Closes the back of a robot joint's motor and holds the rotor's rear bearing. z = 0 is the housing's rear face, + into the motor.

- Housing: bore Ø108.06, outside Ø118, four M2.5 threads on Ø113 at 60, 120, 210 and 330°.
- Bearing 35 x 47 x 7, from z = -1.5 to 5.5. It fixes the rotor both ways. The shaft in front of it is Ø38.
- Windings: Ø74 to Ø102, ending at z = 4. At 230 V mains they need 1.5 mm of air. The rotor ends at z = 10.
- Brake behind: seats at z = -2.5 with a Ø46.94 spigot that touches the bearing. It gives 4.5 Nm and hangs on three M2.5 studs, on Ø101 at 30, 150 and 270°.
- The motor's lead leaves at 90°, 44 mm from the axis, and is under 6 mm thick.
- 200 a year, in a dry space.

Bearing, housing and brake must share one axis, so the shield is turned from 6061-T6 with its seats concentric.

A Ø108 spigot, 2 mm deep, centres it in the housing with 0.06 of play. The disc's inner face stands 2 mm from the windings, above the 1.5 asked. A Ø54 boss reaches 5 mm further in, through the windings' open middle, so the bearing nests inside the motor and the joint gets shorter.

The seat is Ø47 and 8 mm deep. The bearing fills 7 mm up to a Ø43 shoulder, and the last millimetre takes the brake's spigot, which clamps the outer ring.

Four clearance holes match the housing. Their uneven angles let the shield go on in one way only, which places the lead's notch. The brake's studs thread into the 4.5 mm disc; its 4.5 Nm loads each with only 4.5 / (3 x 0.0505) = 30 N. The notch is 7 mm wide and open to the rim, so the lead slips in sideways.

CAD program (build123d, mm):

```python
"""End shield 40. The housing's rear face, z = 0 in the brief, lies at z = -42.5 here; + is into the motor in both."""

import math
from types import SimpleNamespace as Sizes
from build123d import *

CLEAR = {2.5: 2.9, 3: 3.4, 4: 4.5, 5: 5.5, 6: 6.6, 8: 9}
LEAD_IN = 0.4
WINDING_GAP = 2  # the air all round the motor's potted end windings; IEC 61800-5-1 asks 1.5 on 230 V mains
WINDING_OUT = 3
BEARING_WALL = 3.5
SHIELD_ANGLES = (60, 120, 210, 330)
WASHER_H = 2
NOSE_L = 2.5
TUBE_WALL = 1
TUBE_BALL_W = 4
CAM_LAND = 1
READER_GAP = 0.5
READER_T = 2
READER_POST = 2.5
TIE_GRIP = 0.5
GUARD_RISE = 3.2
GUARD_T = 1.6
GUARD_NECK = 2.2


def drive(**given):
    """The sizes of one joint cartridge. z is 0 on the link's seat and rises toward the output."""
    s = Sizes(**given)
    s.nose = s.flange + NOSE_L
    s.washer = s.nose - s.seal_w - 1 - WASHER_H
    s.front_bearing = s.washer - s.ball_w
    s.stator_top = s.front_bearing + s.front_nest - WINDING_GAP - s.winding  # the end windings nest round the bearings
    s.stator_end = s.stator_top - s.stack
    s.rotor_stop = min(s.stator_top, s.front_bearing - 3)
    s.shield_face = s.stator_end - s.winding - WINDING_GAP
    s.rear = s.shield_face - 2
    s.rear_bearing = s.shield_face + s.nest - 1.5 - s.ball_w
    s.shield = s.rear_bearing - 1
    s.brake_hub = s.shield - 5
    s.brake_end = s.shield - s.brake_l
    s.shaft_end = s.brake_end + 2.5
    s.tube_bearing = s.shaft_end - 1 - TUBE_BALL_W
    s.rings = s.tube_bearing - 2.5
    s.reader = s.rings - READER_GAP
    s.board = s.reader - READER_T - READER_POST
    s.tube_end = s.board + 1.5
    s.cam = s.nose + 1.5
    s.cam_top = s.cam + s.cam_w
    s.tube_seal_z = s.cam_top + CAM_LAND
    s.spline_top = s.flange + s.spline_l
    s.race_z = s.spline_top + 3 + 0.75 * s.roller
    s.roller_top = s.spline_top + s.roller_w
    s.out = s.roller_top + 1 + s.rim
    s.web = s.boss_top + s.web_t
    s.wide = s.can > s.tail  # a wide motor reaches over its front bearing, and its end shield carries the spacers
    s.socket_r = s.tail / 2 - 5.5
    s.tube_bore, s.tube_ball_d = s.tube - 2 * TUBE_WALL, s.tube_ball[1]
    s.ring_r = s.hub_d / 2 + 0.5
    s.neck_r, s.guard_top = s.recess / 2 - GUARD_NECK, s.web + GUARD_RISE + GUARD_T
    s.bell = s.d + 2.5
    s.seat_pin, s.rim_pin = (0, s.outer[3] / 2), (-s.link[3] / 2, 0)
    s.ties, s.rim_ties = [(side * s.outer[3] / 2, 0) for side in (-1, 1)], [(0, side * s.link[3] / 2) for side in (-1, 1)]
    s.tie_top = s.tie_l + TIE_GRIP
    return s


LARGE = drive(
    size=40, ratio=160, d=142, flange=8, can=118, tail=108, spacer_pcd=101, lead_r=44,
    stator=108, stator_bore=72, stack=32, winding=6, front_nest=11, nest=5, shaft=35, shoulder=38, bore=23, tube=20,
    ball="6807", ball_d=47, ball_w=7, waves=(4, 0.5, 125), seal_d=45, seal_w=4, brake_l=14, hub_d=39, tube_ball=("6704", 27), tube_seal=(26, 4),
    spline_l=41, teeth=102, cam_w=12, boss=62, boss_bore=32, boss_top=59, press=0.05, pin=(6, 10), hub_pin=(8, 16), tie_l=65, spread=1.5,
    roller_w=20, roller=5, race=114, roller_bore=84, rim=8, rim_d=114, web_t=8, recess=76, pilot=81, window=7, window_pcd=68, coil=(27, 2), seat_t=16, floor_t=7,
    outer=(5, 80, 12, 130), hub=(8, 20, 10, 48), link=(6, 25, 16, 100), motor_nm=3.4, brake_nm=4.5, rated=380, peak=800,
    grams=dict(spline=2010, flex=370, cam=380, outer=780, inner=690, stator=1140, rotor=440, brake=470, disc=70, ball=14))
SPACER_ANGLES = (30, 150, 270)
NOTCH_W = 7
ON_Z = (Align.CENTER, Align.CENTER, Align.MIN)


def polar(r, angle):
    return r * math.cos(math.radians(angle)), r * math.sin(math.radians(angle))


def spacer_places(s):
    return [polar(s.spacer_pcd / 2, a) for a in SPACER_ANGLES]


def shield_places(s):
    """The threads in the motor housing's wall."""
    return [polar((s.can + s.stator) / 4, a) for a in SHIELD_ANGLES] if s.wide else spacer_places(s)


def chamfered(corners):
    """An outline in which each corner with a third number is cut off by that much."""
    out = []
    for k, (u, v, *cut) in enumerate(corners):
        for near in (corners[k - 1], corners[(k + 1) % len(corners)]) if cut else ():
            part = cut[0] / math.dist((u, v), near[:2])
            out.append((u + (near[0] - u) * part, v + (near[1] - v) * part))
        out += [] if cut else [(u, v)]
    return out


def flat(points, holes=()):
    return Face(Wire.make_polygon(points), [Wire.make_polygon(h) for h in holes])


def revolved(profile, at=Plane.XY, mode=Mode.ADD):
    revolve(at.location * (Plane.XZ * flat(chamfered(profile))), Axis(at.origin, at.z_dir), mode=mode)


def rounds(places, d, z0, z1, at=Plane.XY, mode=Mode.ADD):
    with Locations(*[at.location * Pos(x, y, z0) for x, y in places]):
        Cylinder(d / 2, z1 - z0, align=ON_Z, mode=mode)


def holes(places, d, z0, z1, at=Plane.XY):
    rounds(places, d, z0, z1, at, Mode.SUBTRACT)


def block(x0, x1, y0, y1, z0, z1, mode=Mode.ADD):
    with Locations((x0, y0, z0)):
        Box(x1 - x0, y1 - y0, z1 - z0, align=Align.MIN, mode=mode)


def winding_room(s):
    """Inner and outer radius of the hollow in which an end winding nests."""
    return s.ball_d / 2 + BEARING_WALL, s.stator / 2 - WINDING_OUT + WINDING_GAP


def end_shield_profile(s):
    """The rear bearing fixes the rotor: its outer ring lies between this shoulder and the brake's spigot."""
    c, ball, spigot, top, boss = LEAD_IN, s.ball_d / 2, s.stator / 2, s.shield_face + s.nest, winding_room(s)[0]
    shoulder, rim = s.rear_bearing + s.ball_w, s.can / 2 - 0.25
    return [(ball - 2, top, c), *[(boss, top, c), (boss, s.shield_face)] * bool(s.nest), (spigot, s.shield_face, c), (spigot, s.rear), (rim, s.rear), (rim, s.shield, c),
            (ball, s.shield, c), (ball, shoulder), (ball - 2, shoulder)]


def lead_notch(s, z0, z1):
    """The way for the motor's lead."""
    holes([(0, s.lead_r)], NOTCH_W, z0, z1)
    block(-NOTCH_W / 2, NOTCH_W / 2, s.lead_r, s.can, z0, z1, Mode.SUBTRACT)


s = LARGE

with BuildPart() as p:
    revolved(end_shield_profile(s))
    holes(shield_places(s), CLEAR[2.5], s.shield, s.rear)
    if s.wide:
        holes(spacer_places(s), 2.5, s.shield, s.shield_face)
    lead_notch(s, s.shield, s.shield_face)

result = p.part
```
